This part roofs the pickup throat inside the kiosk's left door and carries the bolt that locks the pane. Datum: x from the throat's centre, y backward from the door skin's inner face, z from the throat flanges' top.

- Two flanges, x ±207 to ±228, with M4 nuts at x ±219, y 19.25 and 49.25.
- The door's hollow ends at y 68.5.
- Two rails guide the pane, at x ±190 to ±206, y 0 to 6. They run up past z 0.
- The pane slides upward at y 0.5 to 5.5. A post of 20 mm diameter on its back, at x 0, reaches y 25. With the pane shut, the post crosses z 0.
- Pane and post go in first, from behind.
- Bolt unit: two M3 screws at x 162 and 202, y 36. It stops the pane's top edge.

A hand can lift the pane with about 50 N, which arrives at x 182. Sugar dust, wiping. 200 a year.

Because the pane goes in first, the roof has to be a separate, removable piece. A flat plate of 1.5 mm DC01, laser-cut and powder coated, is enough, held by four M4 screws in 4.5 mm holes.

It is 456 mm long, to the flanges' outer edges, and runs from y 9 to the door's rear edge at y 68.5. The front edge thus clears the pane by 3.5 mm and its rails by 3 mm.

The post would hit the plate when the pane shuts, so a notch 26 mm wide reaches back to y 28. That leaves 3 mm beside and behind the post.

The bolt unit's screws need thread in thin sheet, so two 4.2 mm holes take M3 clinch nuts. The 50 N acts 37 mm from the nearer screws: 50 × 37 × 401 / 438 = 1,690 N mm. Over 59.5 × 1.5² / 6 = 22 mm³ that is 76 MPa in bending; some twist adds to it, but the steel stands both.

The part in build123d (millimetres):

```python
"""Throat lintel. The pane passes in front of it, and the rope post through its notch.

Drawn at its place in the kiosk: the brief's datum lies at x 275, y -23.5, z 1262.
"""

from build123d import *

WAY = {"x": (1, 0, 0), "y": (0, 1, 0), "z": (0, 0, 1)}
CLEAR = {3: 3.4, 4: 4.5, 5: 5.5, 6: 6.6, 8: 9}  # clearance holes, ISO 273 medium
SHANK = {3: 4.2, 4: 5.4, 5: 6.4, 6: 8.7}  # holes for self-clinching nuts and standoffs
FAR = 3000  # the length of a cut through everything


def across(axis, at):
    return {"x": Plane.YZ.offset(at), "y": Plane.XZ.offset(-at), "z": Plane.XY.offset(at)}[axis]


def grid(us, vs):
    return [(u, v) for u in us for v in vs]


def corners(w, h, centre=(0, 0)):
    return grid((centre[0] - w / 2, centre[0] + w / 2), (centre[1] - h / 2, centre[1] + h / 2))


def rect(u0, u1, v0, v1, r=0):
    with BuildSketch() as sketch, Locations(((u0 + u1) / 2, (v0 + v1) / 2)):
        RectangleRounded(abs(u1 - u0), abs(v1 - v0), r) if r else Rectangle(abs(u1 - u0), abs(v1 - v0))
    return sketch.sketch


def discs(d, *centres):
    with BuildSketch() as sketch, Locations(*(centres or [(0, 0)])):
        Circle(d / 2)
    return sketch.sketch


def plate(axis, a, b, sketch, mode=Mode.ADD):
    extrude(across(axis, a) * sketch, amount=b - a, dir=WAY[axis], mode=mode)


def cut(axis, sketch, a=-FAR, b=FAR):
    plate(axis, a, b, sketch, Mode.SUBTRACT)


def holes(axis, d, centres, a=-FAR, b=FAR):
    cut(axis, discs(d, *centres), a, b)


SHEET = 1.5
SPLIT = 550
DOOR_BACK = 45
PROUD = -25
BAY_FLOOR = 770
BAY_TOP = 1262  # of the way into the pickup bay
BOSS_R = 10
POST_HIGH = 18
LEFT_SKIN = PROUD + SHEET
MIDDLE = SPLIT / 2
THROAT, THROAT_FLANGE = (MIDDLE - 207, MIDDLE + 207, BAY_FLOOR + 2, BAY_TOP), 21  # closes the door's hollow round the pickup opening
THROAT_MID = (MIDDLE, (LEFT_SKIN + DOOR_BACK) / 2)
LINTEL_TOP, LINTEL_SCREWS = BAY_TOP + SHEET, corners(THROAT[1] - THROAT[0] + 24, 30, THROAT_MID)


def shifted(points, by):
    return [(u + by[0], v + by[1]) for u, v in points]


BAR = 6
PULLEY_WIDE = 8
ROPE_Y = POST_HIGH + PULLEY_WIDE / 2
PANE_BOLT = (MIDDLE + 182, LEFT_SKIN)
BOLT_SCREWS = [(-20, 36), (20, 36)]

with BuildPart() as part:
    plate("z", BAY_TOP, LINTEL_TOP, rect(THROAT[0] - THROAT_FLANGE, THROAT[1] + THROAT_FLANGE, LEFT_SKIN + BAR + 3, DOOR_BACK, 2))
    cut("z", rect(MIDDLE - BOSS_R - 3, MIDDLE + BOSS_R + 3, LEFT_SKIN, LEFT_SKIN + ROPE_Y + 6, 3))
    holes("z", CLEAR[4], LINTEL_SCREWS)
    holes("z", SHANK[3], shifted(BOLT_SCREWS, PANE_BOLT))

result = part.part
```
